The level spindle of a double-ended drilling head is yours. Lengths run both ways from where the drive axis crosses it.

- Bearings: two at each end, 17 × 26 × 5, from 14.5 to 24.5, pushed on over the ends and located from the inside. The complete spindle slides into a 26 mm bore.
- End rings: 17.5 bore, outer face at 36.
- Drive: a bevel gear above, 16 teeth, module 1.5, 20° pressure angle, 30° right-hand spiral, 5 mm face, ratio 1:1, driven anticlockwise seen from above. It reaches down to 7.9 above your axis.
- Bits: 10 mm flatted shanks, 20 long, one at each end, changed with one hand tool. Both hands are stocked.

Load is 2.1 N m rated, 1.5 N m with the largest bit, at 5,820 rpm and 250 N of feed, from one end at a time. Stay within 50 each way. No tooth grinding is available. Quantity 1,200 a year.

Could the gear be a separate piece? It would have to pass a 17 mm end, but its tooth roots are only 13.9 across at the small end. So the teeth, left-hand spiral, are cut on the spindle itself, on a turned blank of 31CrMoV9. Nitriding hardens them without a quench, so they need no grinding afterwards.

The middle is 12.5 across, below the roots, so the cutter can pass and the upper gear clears. Shoulders of 19.5 at 14.5 each way locate the bearings and take the feed. The ends are 16.97, so bearings slide over them to 17.005 journals. The teeth are trimmed to 25.4 for the bore.

Each end has a 10 H7 socket, 20 deep, whose floor is level with the journal's end, so no bearing sits over a hollow. The 3.5 mm wall takes an M5 set screw at 40, clear of the ring. Overall length is 89.

CAD program (CadQuery, mm):

```python
"""Spindle, drawn upright: its axis is z, and z = 0 is where the drive axis crosses it.

One piece with the driven gear, which could not pass a nose; the socket at the gear's end (+z) takes a left-hand bit, the other a right-hand one.
"""

from math import acos, asin, atan, copysign, cos, log, pi, radians, sin, sqrt, tan

import cadquery as cq

BREAK = 0.3
OUT_BORE = 17
OUT_W = 5
OUT_SEAT = OUT_BORE + 0.005
PASS = 0.03  # lets a bearing slide along a shaft to its journal
MODULE, TEETH, FACE, PRESSURE, SPIRAL, BACKLASH = 1.5, 16, 5, 20, 30, 0.09
CROWNING, TIP_RELIEF = 0.012, 0.015  # ease each flank at toe, heel and tip
ADDENDUM, DEDENDUM = 0.8 * MODULE, 1.1 * MODULE
GEAR_OD = 25.4
PITCH_D = MODULE * TEETH
CONE = PITCH_D / sqrt(2)
TOE, TIP_SLOPE = (CONE - FACE) / sqrt(2), (CONE - ADDENDUM) / (CONE + ADDENDUM)
RIM = [(GEAR_OD, GEAR_OD / 2 * TIP_SLOPE), (GEAR_OD, PITCH_D - GEAR_OD / 2)]
RELIEF_W, RELIEF = 1.5, 0.2  # grinding reliefs
NOSE_D, NOSE_END, NOSE_EDGE = OUT_BORE - PASS, 44.5, 1
SOCKET_D, SOCKET_L = 10, 20  # 10 H7 for flatted 10 x 20 dowel-drill shanks
BIT_M = 5
BIT_SCREW_AT = 40
BIT_SCREWS = [(0, side * BIT_SCREW_AT) for side in (1, -1)]
SHOULDER, SHOULDER_D, SHOULDER_W, MIDDLE_D, MIDDLE_R = 14.5, 19.5, 2, 12.5, 0.5
JOURNAL_END, SOCKET_FLOOR = SHOULDER + 2 * OUT_W, NOSE_END - SOCKET_L


def turned(*corners):
    """A turned piece from the (diameter, z) corners of its half section."""
    half = cq.Workplane("XZ").polyline([(d / 2, z) for d, z in corners]).close()
    return half.revolve(360, (0, 0, 0), (0, 1, 0))


def tooth_gap(hand):
    """One gap: crowned spherical involute flanks and a round root, on a spiral of constant angle."""
    pitch = radians(45)
    base = asin(sin(pitch) * cos(atan(tan(radians(PRESSURE)) / cos(radians(SPIRAL)))))
    root = pitch - atan(DEDENDUM / CONE)

    def involute(cone):
        return acos(cos(cone) / cos(base)) / sin(base) - acos(tan(base) / tan(cone))

    def half_gap(cone):
        return (pi * MODULE + BACKLASH) / 2 / PITCH_D + involute(cone) - involute(pitch)

    def spot(z, cone, across):
        along, middle = z / cos(cone), CONE - FACE / 2
        ease = CROWNING * (2 * (along - middle) / FACE) ** 2 + TIP_RELIEF * (max(cone - pitch, 0) * CONE / ADDENDUM) ** 2
        turn = across + (across and copysign(ease / z / tan(cone), across)) + hand * tan(radians(SPIRAL)) / sin(pitch) * log(along / middle)
        return z * tan(cone) * cos(turn), z * tan(cone) * sin(turn)

    flank = [(radians(a), half_gap(radians(a))) for a in (41.5, 42.5, 44, 45.5, 47, 49, 51)]
    start, width = flank[0]
    side = [(start - (start - root) * cos(radians(a)), width * sin(radians(a))) for a in (30, 60)] + flank
    outline = [(cone, -across) for cone, across in side[::-1]] + [(root, 0)] + side
    wires = [
        cq.Workplane("XY", origin=(0, 0, z)).spline([spot(z, *place) for place in outline]).close().val()
        for z in (7.5, 8.5, 9.5, 11, 12.5, 14)
    ]
    return cq.Solid.makeLoft(wires)


def nose(side):
    """Corners of one end of the spindle, from the bearing shoulder round to the floor of the bit socket."""
    under, wide = OUT_BORE - 2 * RELIEF, SOCKET_D + 2 * RELIEF
    corners = [(SHOULDER_D, SHOULDER), (under, SHOULDER), (under, SHOULDER + RELIEF_W), (OUT_SEAT, SHOULDER + RELIEF_W), (OUT_SEAT, JOURNAL_END),
               (NOSE_D, JOURNAL_END), (NOSE_D, NOSE_END - NOSE_EDGE), (NOSE_D - 2 * NOSE_EDGE, NOSE_END),
               (SOCKET_D + 2 * BREAK, NOSE_END), (SOCKET_D, NOSE_END - BREAK), (SOCKET_D, SOCKET_FLOOR + RELIEF_W),
               (wide, SOCKET_FLOOR + RELIEF_W), (wide, SOCKET_FLOOR), (0, SOCKET_FLOOR)]
    return [(d, side * z) for d, z in corners]


back, collar = PITCH_D - SHOULDER_D / 2, SHOULDER_W - SHOULDER

gear = turned((0, TOE), (2 * TOE / TIP_SLOPE, TOE), *RIM, (SHOULDER_D, back), (0, back))
gap = tooth_gap(-1)  # left-hand spiral
gaps = [gap.moved(cq.Location((0, 0, 0), (0, 0, 1), tooth * 360 / TEETH)) for tooth in range(TEETH)]
gear = gear.cut(cq.Workplane("XY").newObject(gaps))

shaft = turned(*nose(-1)[::-1], (SHOULDER_D, collar), (MIDDLE_D, collar), (MIDDLE_D, back), (SHOULDER_D, back), *nose(1))
spindle = (
    gear.union(shaft)
    .edges("%CIRCLE")
    .filter(lambda edge: abs(edge.radius() - MIDDLE_D / 2) < 0.01)
    .fillet(MIDDLE_R)
)

screw_holes = cq.Workplane("YZ").pushPoints(BIT_SCREWS).circle(BIT_M / 2).extrude(OUT_BORE / 2)
result = spindle.cut(screw_holes)
```
